- Job: keep water out of a deck hatch on a small boat, to IP67.
- Datum: centre of the hatch opening.
- Opening in the flat deck coaming: 164 × 156 mm, corner radius 32. The flat land round it is 19.7 mm wide at the sides and 15.7 at the ends.
- Four nuts stand in 12 mm holes in that land, at ±85 and ±81 mm. The seal must pass inside them, or each hole becomes a leak.
- A flat 3 mm plate, 194 × 186 mm with a 146 mm hole in its middle, is glued under the hatch's cover and comes down on the seal from above. The nuts stop it 3.7 mm above the coaming.
- The plate is held only at the four nuts and bows between them, so the whole seal may push back with no more than 200 N.
- Opened often; sun, spray, fresh and salt water.
- Needed: 150 a year.

The gap is fixed at 3.7 mm but grows between the knobs, where the plate bows. A thick, soft seal forgives that, so I use closed-cell sponge, 6 mm thick. It is squeezed by 2.3 mm, or 38 %, at the stops.

The ring is 6 mm wide. Its centreline is about 635 mm long, which gives 3,810 mm². At 40 kPa it pushes back with 152 N, inside the 200 N allowed.

It starts 5 mm outside the opening, so it measures 174 × 166 mm inside and 186 × 178 outside. The corners decide the rest: with an outer radius of 43 mm the ring passes 0.5 mm inside the nuts' holes. A squarer corner would run into them.

A steel-rule die cuts it from sheet in one piece, so there is no joint to leak.

The model, in build123d:

```python
"""Fore hatch gasket."""

from build123d import *

GASKET_FREE = 6
GASKET_WIDTH = 6
GASKET_MARGIN = 5
FORE_OPENING, FORE_OPENING_R = (164, 156), 32
opening = FORE_OPENING
radius = FORE_OPENING_R

with BuildPart() as p:
    with BuildSketch():
        for more, mode in ((GASKET_MARGIN + GASKET_WIDTH, Mode.ADD), (GASKET_MARGIN, Mode.SUBTRACT)):
            RectangleRounded(opening[0] + 2 * more, opening[1] + 2 * more, radius + more, mode=mode)
    extrude(amount=GASKET_FREE)

result = p.part
```
